Screw holes in a machine carriage's load face have to be closed against chips. A tooling plate lies flat on that face, so the closure must never stand proud.
- Hole: 8.2 mm across and 3.2 mm deep, with a 0.3 mm chamfer at its mouth.
- At its foot a groove of 9.2 mm diameter, 1.5 mm wide, ends level with a ledge. Below the ledge the hole goes on at 7.5 mm.
- Pushed in by thumb, without glue, and held against vibration.
- It may be destroyed when it is levered out for a repair.
- Eighteen thousand a year, so each must cost very little.

At 18,000 a year a small mould is the cheap way, and HDPE is soft enough to snap in by thumb.

The plug is 2.8 mm high and its 7.8 mm foot rests on the ledge, by only 0.15 mm all round, so its top lies 0.4 mm below the load face. The body is 8.1 mm across, an easy fit in the hole. A barb of 8.8 mm has to squeeze by 0.3 mm a side to pass the hole and then springs into the groove. Its lower flank is a ramp 1 mm long, which starts it in the hole.

Vibration can lift the plug by 0.24 mm before the barb meets the groove's upper edge, and its top is then still 0.16 mm below the load face. A plug 3 mm high would lie only 0.2 mm down, and the same lift would leave it 0.04 mm proud.

The underside is hollow and leaves a top 1 mm thick and a wall of about the same. The wall can therefore flex inward, and the plug cools without a sink mark. One side of the barb is cut flat at 4.1 mm from the centre. The gate sits there, and its stub has 0.5 mm of room in the groove.

CAD program (build123d, mm):

```python
"""Carriage plug."""

from build123d import *

LEAD_IN = 0.5
DRAFT = 0.6
PLUG_HOLE_D = 8.2
PLUG_H = 2.8  # stays below the load face even when lifted against the groove's upper edge
PLUG_WALL = 1
PLUG_PLAY = 0.1
PLUG_BARB = 0.3
PLUG_RAMP = 1


def half_section(*points):
    """A face through (radius, z) points, to be revolved about z."""
    with BuildSketch(Plane.XZ) as section:
        with BuildLine():
            Polyline(*points, close=True)
        make_face()
    return section.sketch


body, crest = (PLUG_HOLE_D - PLUG_PLAY) / 2, PLUG_HOLE_D / 2 + PLUG_BARB
with BuildPart() as plug:
    revolve(half_section((0, 0), (body, 0), (body, PLUG_RAMP + PLUG_BARB - PLUG_H), (crest, PLUG_RAMP - PLUG_H), (crest - LEAD_IN, -PLUG_H), (0, -PLUG_H)), Axis.Z)
    with BuildSketch(Plane.XY.offset(-PLUG_H)):
        Circle(PLUG_HOLE_D / 2 - PLUG_WALL)
    extrude(amount=PLUG_H - PLUG_WALL, taper=DRAFT, mode=Mode.SUBTRACT)
    # a flat on the barb leaves the gate's vestige room in the groove
    split(bisect_by=Plane.YZ.offset(PLUG_HOLE_D / 2), keep=Keep.BOTTOM)

result = plug.part
```
